An outer-rotor drone motor needs the ring that carries its magnets and closes their magnetic circuit. Volume: 900 a year.

Datum is the ring's upper end, where it meets the aluminium cap's shoulder; depths go down from there. The cap's spigot is 65.76 mm in diameter and 2.5 mm deep. Below it, from 2.5 to 18 mm, 28 magnets in a comb are bonded inside; their outside is also 65.76 mm and each magnet is 6 mm wide. The ring must not stand out beyond the cap's 70 mm.

The windings reach 20.8 mm and should be covered from the side. The nearest face of the stationary motor base is at 25 mm, and cooling air needs at least 2 mm of height there.

Speed is up to 5,670 rpm, torque 3 N m. It runs outdoors, in damp air.

The ring has to conduct flux, so it is mild steel, S235; aluminium would leave the magnets' backs open. It is turned, because bore and outside must be concentric for balance, and painted against rust.

The bore is 65.8 mm, 0.04 mm over spigot and magnets, for a thin film of adhesive. The whole bore is masked when the ring is painted: a coat of only 0.03 mm would take 0.06 mm off the diameter, and neither the spigot nor the magnets, which come in from the lower end, would go in. The adhesive, spread over the whole band from the top down to 18 mm, keeps rust off it; the 4.5 mm below are painted by brush once the magnets are bonded. A 0.3 mm chamfer at the top helps the spigot in.

The outside is 69 mm, which makes the wall 1.6 mm. Half a magnet's flux passes through it: 3 mm x about 0.85 T / 1.6 mm = 1.6 T, near the point where mild steel saturates. A thinner wall would leak flux; a thicker one adds mass at the largest radius.

The length is 22.5 mm. That covers the windings by 1.7 mm and leaves 2.5 mm above the motor base for air.

CAD program (FreeCAD, mm):

```python
"""Rotor yoke. z points up; the upper end, the datum for depths, is at z = 41."""

import FreeCAD as App
import Part
from FreeCAD import Vector

YOKE_D, YOKE_BORE, YOKE_Z0, YOKE_Z1 = 69, 65.8, 18.5, 41


def half_section(points):
    """A face of (r, z) points, to revolve about z."""
    corners = [Vector(r, 0, z) for r, z in points]
    return Part.Face(Part.makePolygon(corners + corners[:1]))


def yoke_section():
    outer, bore = YOKE_D / 2, YOKE_BORE / 2
    return [(bore, YOKE_Z0), (outer, YOKE_Z0), (outer, YOKE_Z1), (bore + 0.3, YOKE_Z1), (bore, YOKE_Z1 - 0.3)]


section = yoke_section()

result = half_section(section).revolve(Vector(0, 0, 0), Vector(0, 0, 1), 360)
Part.show(result)
```
